- Job: cover one corner of a mobile robot's body over a steering unit, keep dust out, and aim a floor sensor. It must come off without lifting the deck.
- Datum: the body's outer upright edge at its underside; a along the end, b along the side, z up (mm).
- Base plate: 6 thick, edge 2.15 inside the side face, M3 threads at b = 12 and 88, z = 3.
- Deck: 2 thick, top at z = 132, cut away to a = 71.3, b = 100.3; screw holes at (79, 34) and (33, 108).
- End and side panels: 2 thick, flush with the cover's outer faces, from a = 71.3 and from b = 100.3, z = 0 to 130.
- Posts under the deck: a = 72 to 102, b = 2 to 12; and a = 2 to 12, b = 101 to 111.
- Steering unit: 68 across on an axis at (41, 38), up to z = 40, with narrower parts above it and round (41, 72), up to z = 116.
- Sensor: 12 × 8 × 22, two screws 12 apart, underside at z = 104, near b = 82 on the side face, looking out at 45° toward the corner.
- Knocks and concrete dust. A fan blows filtered air into the body, which leaves by a vent and the seams. Ten a year.

The steering unit comes within 4 mm of the end face, so the wall must be thin: 1.8 mm leaves 2.2 mm of air. Three closed faces with feet, lugs and an angled seat would take several bent and joined pieces in sheet. Sintered PA12 makes them as one, and ten a year pay for no mould.

The shell is 71 × 100 × 132 mm, its roof flush with the deck. Two lugs reach under the deck and take tapping screws from above; two pads meet the base plate's edge. With those four screws out, the cover draws off diagonally.

Ribs stiffen the free edges, and the one on the end wall starts above the steering unit. Along the deck seam a ledge holds a 1.5 mm foam strip in a 1 mm deep seat, so the deck squeezes it by a third. It narrows beside the posts. The seams at the panels, 0.3 mm, and at the base plate, 0.35 mm, have no foam: the fan's air flowing out keeps dust from them, and they are open to it while the fan stands still. A solid wedge on the side face sets the sensor's 45°, with two screw pilots and a 5 mm hole for its lead. Shallow grooves run round the outside at two heights.

The model, in build123d:

```python
"""Left corner cover."""

import math
from build123d import *

PRINT_PLAY = 0.3
SEAM = 0.3  # between panels and covers
GROOVE_W, GROOVE_DEEP = 0.8, 0.5  # seams that lie in one piece
CLEAR = {2: 2.4, 3: 3.4, 4: 4.5, 5: 5.5}
BODY_W, BODY_Z, DECK_Z = 456, 120, 252
PANEL_T = 2
BASE_T = 6
BODY_H = DECK_Z - BODY_Z
INNER_X = BODY_W / 2 - PANEL_T
COVER_W, COVER_WALL, COVER_R, COVER_SEAM_Z = 71, 1.8, 2, 82
COVER_L = 100
COVER_FEET, COVER_LUGS, COVER_LUG = (12, 88), ((79, 34), (33, 108)), 10  # from the outer corner
COVER_LAP, COVER_TONGUE, COVER_LEDGE_T = 4, 1.5, 3  # a foam strip on a ledge closes the seam from under the deck, and narrows beside the posts
POST_T = 10
GASKET_SET = 1
CLIFF_W = 12
CLIFF_H = 22
CLIFF_SCREWS = (5, 17)
CLIFF_LEAD = 11
CLIFF_HOLE = 5
CLIFF_Z = 224
CLIFF_COVER_Y = 82
CLIFF_TURN = 45
CASE_TOP = 34
X, Y, Z = Vector(1, 0, 0), Vector(0, 1, 0), Vector(0, 0, 1)
UP = (Align.CENTER, Align.CENTER, Align.MIN)
CUT = Mode.SUBTRACT


def polar(r, angle):
    return r * math.cos(math.radians(angle)), r * math.sin(math.radians(angle))


def shifted(points, by):
    return [(x + by[0], y + by[1]) for x, y in points]


def level(points, z):
    return [(x, y, z) for x, y in points]


def disc(d, z0, z1, *points, mode=Mode.ADD):
    with Locations(*level(points or [(0, 0)], z0)):
        Cylinder(d / 2, z1 - z0, align=UP, mode=mode)


def peg(d, length, way, *points, mode=Mode.ADD):
    with Locations(*[Plane(p, z_dir=way).location for p in points]):
        Cylinder(d / 2, length, align=UP, mode=mode)


def slab(w, l, z0, z1, *points, r=0, mode=Mode.ADD):
    with BuildSketch(Plane.XY.offset(z0)) as outline:
        with Locations(*(points or [(0, 0)])):
            RectangleRounded(w, l, r) if r else Rectangle(w, l)
    extrude(outline.sketch, z1 - z0, dir=Z, mode=mode)


def block(x0, x1, y0, y1, z0, z1, r=0, mode=Mode.ADD):
    slab(x1 - x0, y1 - y0, z0, z1, ((x0 + x1) / 2, (y0 + y1) / 2), r=r, mode=mode)


def outline_of(points, r=0):
    with BuildSketch() as outline:
        Polygon(*points, align=None)
        if r:
            fillet(outline.vertices(), r)
    return outline.sketch


BASE_EDGE = INNER_X - SEAM / 2
PANEL_H = BODY_H - PANEL_T


def cover_seam(side, z):
    block(*sorted((0, side * COVER_W)), 0, GROOVE_DEEP, z, z + GROOVE_W, mode=CUT)
    block(*sorted((0, side * GROOVE_DEEP)), 0, COVER_L, z, z + GROOVE_W, mode=CUT)


def cover_strip(lap, tongue):
    """Runs along the cover's two edges at the deck: lap wide between the posts, and tongue wide beside them."""
    x, y, end, post = -COVER_W, COVER_L, PANEL_T + 2 * SEAM, PANEL_T + POST_T
    waist, full = post + tongue / 3, post + tongue / 3 + lap - tongue
    return outline_of([(x, end), (x, y), (-end, y), (-end, y + tongue), (-waist, y + tongue), (-full, y + lap), (x - lap, y + lap), (x - lap, full), (x - tongue, waist), (x - tongue, end)])


CLIFF_PAD = polar(CLIFF_W / 2, CLIFF_TURN)  # half the face of the wedge that turns a sensor toward the diagonal


def cliff_seat(side):
    return Pos(side * CLIFF_PAD[0], CLIFF_COVER_Y, CLIFF_Z - BODY_Z) * Rot(0, 0, side * CLIFF_TURN)


def make_right_cover():
    """The outer upright edge is the z axis; the cover reaches toward -x and +y. With its four screws out it draws off diagonally and bares the steering unit."""
    lugs, pad = [(-x, y) for x, y in COVER_LUGS], BODY_W / 2 - BASE_EDGE
    with BuildPart() as cover:
        block(-COVER_W, 0, 0, COVER_L, 0, BODY_H)
        fillet(cover.edges().filter_by(Axis.Z).group_by(Axis.X)[-1].sort_by(Axis.Y)[0], COVER_R)
        block(-COVER_W, -COVER_WALL, COVER_WALL, COVER_L, 0, PANEL_H, mode=CUT)
        for y in COVER_FEET:  # pads are screwed to the base plate's edge, and feet stand over it
            block(-pad, -1, y - 5, y + 5, 0, BASE_T + 1)
            block(-7, -1, y - 5, y + 5, BASE_T + PRINT_PLAY, BASE_T + 4)
        peg(CLEAR[3] + PRINT_PLAY, pad, -X, *[(0, y, BASE_T / 2) for y in COVER_FEET], mode=CUT)
        block(-COVER_W, -COVER_W + 3, 1, COVER_L, PANEL_H - COVER_LUG, PANEL_H)  # ribs lead the lugs' load into the walls
        block(-COVER_W, -1, COVER_L - 3, COVER_L, PANEL_H - COVER_LUG, PANEL_H)
        slab(2 * COVER_LUG + 2, COVER_LUG, PANEL_H - COVER_LUG, PANEL_H, (lugs[0][0] + COVER_LUG / 2 + 1, lugs[0][1]), r=3)  # lugs under the deck
        slab(COVER_LUG, 2 * COVER_LUG + 2, PANEL_H - COVER_LUG, PANEL_H, (lugs[1][0], lugs[1][1] - COVER_LUG / 2 - 1), r=3)
        block(-6, -1, COVER_L - 4, COVER_L - 2, BASE_T + PRINT_PLAY, BODY_H - 1)  # ribs along the free edges
        block(-COVER_W + 2, -COVER_W + 4, 1, 6, BASE_T + CASE_TOP + 2, BODY_H - 1)
        extrude(Plane.XY.offset(PANEL_H) * cover_strip(COVER_LAP, COVER_TONGUE), GASKET_SET, dir=-Z, mode=CUT)  # the gasket's seat and ledge
        extrude(Plane.XY.offset(PANEL_H - GASKET_SET) * cover_strip(COVER_LAP, 0.7), COVER_LEDGE_T, dir=-Z)
        disc(2.3, PANEL_H - COVER_LUG, PANEL_H, *lugs, mode=CUT)
        wedge = [(0, -CLIFF_PAD[1]), (2 * CLIFF_PAD[0], CLIFF_PAD[1]), (0, 3 * CLIFF_PAD[1])]  # for a drop sensor
        extrude(Plane.XY.offset(CLIFF_Z - BODY_Z) * outline_of(shifted(wedge, (0, CLIFF_COVER_Y))), CLIFF_H, dir=Z)
        with Locations(cliff_seat(1)):
            peg(2.3, CLIFF_W, Y, *[(0, 0, z) for z in CLIFF_SCREWS], mode=CUT)
            peg(CLIFF_HOLE, CLIFF_W, Y, (0, 0, CLIFF_LEAD), mode=CUT)
        cover_seam(-1, PANEL_H - GROOVE_W / 2)
    return cover.part


with BuildPart() as cover:
    add(make_right_cover())
    mirror(about=Plane.YZ, mode=Mode.REPLACE)
    cover_seam(1, COVER_SEAM_Z)

result = cover.part
```
